In a robot's wrist a short shaft carries a mitre gear on its inner end and needs a housing that can be built on the bench and put in whole. Distances run along the shaft from the point where the two gears' axes cross. Two 15 × 32 × 9 ball bearings sit at 38 to 47 and 67 to 76 mm, and the gear's 24 mm hub ends at 37. The aluminium wrist offers a 46 mm H7 bore from 58 to 74 mm, then a face with four M4 threads on a 60 circle at 45° in a 76 mm recess; a reducer's case begins at 93. The gear passes 3.8 N m at 16.8 mm radius, at more than 4,000 rpm. The yearly number is 300.

The gear overhangs its bearings. The tangential part of its tooth force is 3.8 / 0.0168 = 226 N, and the lever puts 226 × 54.7 / 29 = 426 N on the inner bearing. The housing must therefore reach well past the wrist's own bore, to 35 mm from the crossing point, and stay stiff there. Turned C45 does that with a 7 mm wall.

The outside is a 46 mm pilot with 0.02 mm of play. A flange 74 mm across and 8 thick takes the four screws; their heads end at 86 mm, clear of the reducer.

Inside, a 32 mm bore runs straight from the flange to a shoulder at 38 mm, so both bearing seats are cut in one pass and line up. The shoulder stops the inner bearing and a circlip groove at 76 mm holds the outer one. Past the shoulder a 27 mm hole clears the gear's hub by 1.5 mm all round.

CAD program (CadQuery, mm):

```python
"""Bevel sleeve."""

import cadquery as cq

CLEARANCE = {3: 3.4, 4: 4.5, 5: 5.5, 6: 6.6, 8: 9, 10: 11, 12: 13.5, 16: 18}
PLAY = 0.02  # off the diameter of a pilot or a shaft that slides into its seat

SHAFT_BEARING = (15, 32, 9)
SHAFT_BEARINGS_AT = (38, 67)
CIRCLIP_GROOVE = (33.7, 1.3)
SLEEVE_START, SLEEVE_PILOT, SLEEVE_FLANGE = 35, 46, (74, 74, 82)  # across, from, to
SLEEVE_HOLES = (60, 4, 45, 4)  # across, count, start angle, thread

BEARINGS_END = SHAFT_BEARINGS_AT[1] + SHAFT_BEARING[2]


def bearing_bore(end):
    """The bore for a bevel shaft's two bearings, from its mouth past the circlip groove to the shoulder."""
    r, slot = SHAFT_BEARING[1] / 2, CIRCLIP_GROOVE[0] / 2
    return [(r + 0.5, end), (r, end - 0.5), (r, BEARINGS_END + CIRCLIP_GROOVE[1]), (slot, BEARINGS_END + CIRCLIP_GROOVE[1]), (slot, BEARINGS_END), (r, BEARINGS_END),
            (r, SHAFT_BEARINGS_AT[0]), (r - 2.5, SHAFT_BEARINGS_AT[0]), (r - 2.5, SLEEVE_START)]


SLEEVE_PROFILE = [(SLEEVE_PILOT / 2 - 1, SLEEVE_START), ((SLEEVE_PILOT - PLAY) / 2, SLEEVE_START + 1), ((SLEEVE_PILOT - PLAY) / 2, SLEEVE_FLANGE[1]),
                  (SLEEVE_FLANGE[0] / 2, SLEEVE_FLANGE[1]), (SLEEVE_FLANGE[0] / 2, SLEEVE_FLANGE[2]), *bearing_bore(SLEEVE_FLANGE[2])]

across, count, start, thread = SLEEVE_HOLES

result = (
    cq.Workplane("XZ")
    .polyline(SLEEVE_PROFILE)
    .close()
    .revolve(360, (0, 0, 0), (0, 1, 0))
    # flange holes
    .faces(">Z")
    .workplane(origin=(0, 0, SLEEVE_FLANGE[2]))
    .polarArray(across / 2, start, 360, count)
    .hole(CLEARANCE[thread])
)
```
